The blade of a band saw is tensioned by a rod that hangs from a thrust bearing and pulls up a nut under a spring. Heights are from the bearing's top.

- The bearing has a 12 mm bore. A collar resting on it has a 4 mm cross hole at +7 mm; a second collar, below the bearing's carrier, has one at -80.3 mm.
- A handwheel, bored 12 mm, sits from +83 to +105 mm, with a 4 mm cross hole at +92 mm.
- The nut has 15 mm of M12 x 1.75 thread, from -235.8 mm up. It moves 8 mm up and 15 mm down from there, and must not run off.
- The pull is up to 3.2 kN, and the setting must hold by itself.
- The rod is put in from above, through the bearing, and then screwed into the nut.
- We build 3,000 saws a year, with one rod each.

One rod, 365 mm long, links handwheel, bearing and nut. It is made from 12 mm bright C45 bar and ground to 11.95 mm above the thread, so that it slides through the bearing. The grinding begins right at the thread's end, since even a 2 mm band left at 12 mm would have no play in the bearing's 12 mm bore and could jam there. The thread passes too: in class 6g its crests measure 11.97 mm at most.

The weakest sections are the 4 mm cross holes for the collars. There 3,200 N acts on 112 - 48 = 64 mm², or 50 MPa.

The M12 thread is 47 mm long, enough for the nut's 23 mm of travel. It climbs at only atan(1.75 / (π x 10.9)) = 2.9 degrees, so friction holds the setting.

Below the thread the rod narrows to 9.4 mm. This foot passes through the nut's core and leads the thread in. A pin through it then stops the nut after 15 mm of downward travel. The other three cross holes match those of the two collars and the handwheel.

The model, in OpenSCAD:

```openscad
// Tension rod. A cross pin through the plain foot keeps the nut on.
// z = 0 lies 130 mm below the bearing's top.

$fn = 96;

eps = 0.01;
HANDWHEEL_HUB = 22;
HANDWHEEL_PIN = 9;
ROD_D = 12;
ROD_FIT = 11.95;
ROD_FOOT = -130;
KNOB_W = 213;
ROD_TOP = KNOB_W + HANDWHEEL_HUB;
ROD_THREAD = [-119, -72];
ROD_FOOT_D = 9.4;
SPRING_FREE = 51;
SPRING_SQUEEZE = 6.2;
SEAT_W = -41;
SPRING_L = SPRING_FREE - SPRING_SQUEEZE;
NUT_H = 20;
NUT_W = SEAT_W - SPRING_L - NUT_H;
LIFTER_FOOT = 57;
LIFTER_TOP = 121;
THRUST_H = 9;
COLLAR_H = 14;
NUT_TRAVEL = 15;
COLLAR_WS = [LIFTER_FOOT - COLLAR_H - 0.3, LIFTER_TOP + THRUST_H];
ROD_PIN_WS = [
    NUT_W - NUT_TRAVEL - 2,
    for (w = COLLAR_WS) w + COLLAR_H / 2,
    KNOB_W + HANDWHEEL_PIN
];

r = ROD_D / 2;
fit = ROD_FIT / 2;
foot = ROD_FOOT_D / 2;
start = ROD_THREAD[0];
end = ROD_THREAD[1];

// Revolves a profile of (r, z) about z.
module turned(profile) {
    rotate_extrude() polygon(profile);
}

module cross_hole(d, length) {
    rotate([0, 90, 0]) cylinder(d = d, h = length + 2 * eps, center = true);
}

difference() {
    turned([
        [0, ROD_FOOT],
        [foot - 0.7, ROD_FOOT],
        [foot, ROD_FOOT + 0.7],
        [foot, start - 1.3],
        [r, start],
        [r, end],
        [fit, end],
        [fit, ROD_TOP - 1],
        [fit - 1, ROD_TOP],
        [0, ROD_TOP]
    ]);
    for (w = ROD_PIN_WS)
        translate([0, 0, w]) cross_hole(4, ROD_D);
}
```
